Sixteen M5 screws hold the upper arm of a robot to its shoulder reducer. Their heads, 8.5 mm across and 5 mm high, would sink into the arm's cast aluminium. Design something that spreads their load.

- Screws: on a 100 mm circle, each tightened to a clamping force of about 10 kN.
- Allowed pressure on the casting: 100 MPa.
- Seat: flat, round a central boss of Ø60 that is 3 mm high, inside a recess of Ø124.
- The heads must not stand out of the recess, which is 11 mm deep.
- The joint carries up to 433 N m in both directions. Splashed water reaches it.
- One per robot, 500 robots a year.

Under a bare head the pressure is 10,000 N / 33 mm² = 300 MPa, three times what the casting may carry. Washers 10 mm across would still leave 10,000 / 55 mm² = 180 MPa. One ring does better.

I take 4.76 mm steel plate. If the load spreads at 45°, each head presses on a circle of 8.5 + 2 × 4.76 = 18 mm, or about 230 mm² once the hole is taken off. That gives 43 MPa, and the circles just fit side by side, as the screws are 19.5 mm apart. With the heads on top the stack is 9.8 mm high and stays inside the recess.

The ring is Ø122 outside. Its 60.6 mm bore drops over the boss and centres it, so the sixteen 5.5 mm holes line up by turning alone. S235 is strong enough in compression. A laser cuts it complete, and it is deburred and zinc plated, 8 µm thick. Blackening alone would rust under the splashed water. The plating takes only 0.016 mm off the bore and the holes, which have room for it.

The part in FreeCAD (millimetres):

```python
"""J2 ring."""

import math
import FreeCAD as App
import Part
from FreeCAD import Vector

CLEARANCE = {3: 3.4, 4: 4.5, 5: 5.5, 6: 6.6, 8: 9, 10: 11}
PLATE = 4.76
OUT_PCD, OUT_BOLTS, OUT_BOLT = 100, 16, 5  # J2
RING = (122, 60)


def polar(radius, angle):
    return Vector(radius * math.cos(math.radians(angle)), radius * math.sin(math.radians(angle)), 0)


def bolt_circle(pcd, count):
    return [polar(pcd / 2, 180 / count + 360 * k / count) for k in range(count)]


def clamp_ring(ring, gauge=PLATE):
    """Spreads the load of a reducer's output screws over the casting."""
    plate = Part.makeCylinder(ring[0] / 2, gauge)
    windows = [Part.makeCylinder(CLEARANCE[OUT_BOLT] / 2, gauge, point) for point in bolt_circle(OUT_PCD, OUT_BOLTS)]
    windows.append(Part.makeCylinder((ring[1] + 0.6) / 2, gauge))
    return plate.cut(windows)


result = clamp_ring(RING)  # mild steel S235, zinc plated
Part.show(result)
```
